Inside an exoskeleton's joint drive a short gear shaft runs in two 6202 ball bearings, 15 × 35 × 11, one near each face of an aluminium housing. The shaft has to be shifted along its axis at assembly until its bevel gears mesh properly, and then stay put. Your part does this from either end.

From the housing's face inward there is an M36 × 1.5 thread 5 deep, its crests bored to 35 mm so that the bearing can pass, then a 36.4 mm relief 3 deep. The bearing's face lies nominally 5 mm below the housing's face; it may have to go up to 3 mm deeper. The shaft ends flush with the bearing and turns with its inner ring, which is 20.4 mm across. Outside, a moving link passes 1 mm above the housing, so nothing may stand proud.

The bevel gear pushes with about 0.7 kN. Yearly need: 800.

A threaded disc gives fine adjustment: one turn moves the shaft 1.5 mm, so a tenth of a turn is 0.15 mm. Two of them, one at each end, set the mesh and then hold the shaft between them. They press on ball bearings, so they cannot be drawn tight enough to stay put by friction: medium-strength thread locker on their threads, kept off the bearings, stops them from turning.

It is 4.8 mm long, which leaves it 0.2 mm below the housing's face at the nominal place, clear of the link. That still gives some two and a half turns of full thread; even at half flank, 0.7 kN is under 4 MPa in shear, and about 10 with the plug 3 mm deeper.

It may press only on the standing outer ring. A recess 26 mm across and 1 deep keeps it off the inner ring and the shaft's end. There is no room for a hexagon head, so two 4 mm holes, 18 mm apart and 2.5 deep, take a pin spanner.

I turn it from 7075 bar and anodise it, so that the thread does not gall in the aluminium housing.

The model, in FreeCAD:

```python
"""Bearing plug. Bears on a ball bearing's outer ring; two plugs, one at each end of the shaft, set the bevel mesh.
Z = 0 is the face that meets the bearing, nominally 5 mm below the housing's face; Z points out of the housing."""

import FreeCAD as App
import Part
from FreeCAD import Vector
from math import cos, radians, sin


def ring(d, count, first=0):
    return [(d / 2 * cos(a), d / 2 * sin(a)) for a in (radians(first + 360 * k / count) for k in range(count))]


PLUG_THREAD = 36
PLUG_L = 4.8


def holes(at, d, z0, z1):
    return [Part.makeCylinder(d / 2, z1 - z0, Vector(x, y, z0)) for x, y in at]


def pin(d, z0, z1, lead=0.4):
    """A cylinder with a chamfer at each end."""
    solid = Part.makeCylinder(d / 2, z1 - z0, Vector(0, 0, z0))
    rims = [e for e in solid.Edges if isinstance(e.Curve, Part.Circle)]
    return solid.makeChamfer(lead, rims)


PLUG_RECESS = Part.makeCylinder(26 / 2, 1)
PLUG_HOLES = ring(18, 2)

p = pin(PLUG_THREAD, 0, PLUG_L, 0.5)
p = p.cut(PLUG_RECESS)
p = p.cut(holes(PLUG_HOLES, 4, PLUG_L - 2.5, PLUG_L))

result = p
Part.show(result)
```
